- Inner member of an adjustable pull link in a toy hand, between a rocker and the wearer's finger loop.
- Datum: the rocker's pin; distances run backward along the link.
- Rocker pin: 5 mm barrel, 4.5 mm long, which also passes through the 2 mm rocker.
- Two outer bars lie on either side, spaced off by 2 mm washers of 11 mm diameter. Each has a round hole, then a slot with end centres 11 and 30 mm behind that hole, and the loop's post 47 mm behind it.
- Two 5 mm posts with 12 mm heads clamp the three bars.
- The loop's post must stand at 63 mm, and at least 12 mm further back for short fingers.
- At 63 mm the loop's ends fill this bar's layer from 57 mm on.
- Pull 10 N. A child changes the setting.
- 20,000 a year.

The setting is what matters here; the load is trivial. An 11 mm bar in 2 mm plywood keeps 5.7 × 2 = 11.4 mm² beside a hole, so 10 N makes 0.9 MPa. Two such sheets also just fit the 4.5 mm pin. The laser cuts bar and holes together.

Holes are 5.3 mm, free on the 5 mm posts. One is at the pin. For the short setting the outer bars' round hole goes on a hole at 16 mm, and their slot takes a post at 46 mm: the loop is then at 63 mm. Moving the round hole to 30 mm puts the loop at 77 mm, and the post at 46 mm still lies in the slot. That is a step of 14 mm, with the posts 16 mm apart, so their heads don't touch. There is no hole at 38 mm, because it would give no setting: with the round hole there, the slot takes posts only from 49 mm on, 3 mm behind the last hole at 46 mm, so a single post would hold the outer bars and they would swing on it. A child would try it.

Round ends keep it smooth to handle. The rear end is at 51.5 mm, 5.5 mm short of the loop.

The model, in build123d:

```python
"""Middle bar."""

from build123d import *

PLY = 2
POST_HOLE = 5.3
BAR_WIDE = 11
LINK_HOLES = (16, 46, 63)  # from the rocker's pin
SPARE_HOLE = 30  # also from the pin; takes the outer bars' round hole for short fingers


def holes(places, d):
    with Locations(*places):
        Circle(d / 2, mode=Mode.SUBTRACT)


with BuildPart() as bar:
    with BuildSketch():
        with Locations((-LINK_HOLES[1] / 2, 0)):
            SlotCenterToCenter(LINK_HOLES[1], BAR_WIDE)
        holes([(0, 0), *((-x, 0) for x in (LINK_HOLES[0], SPARE_HOLE, LINK_HOLES[1]))], POST_HOLE)
    extrude(amount=PLY)

result = bar.part
```
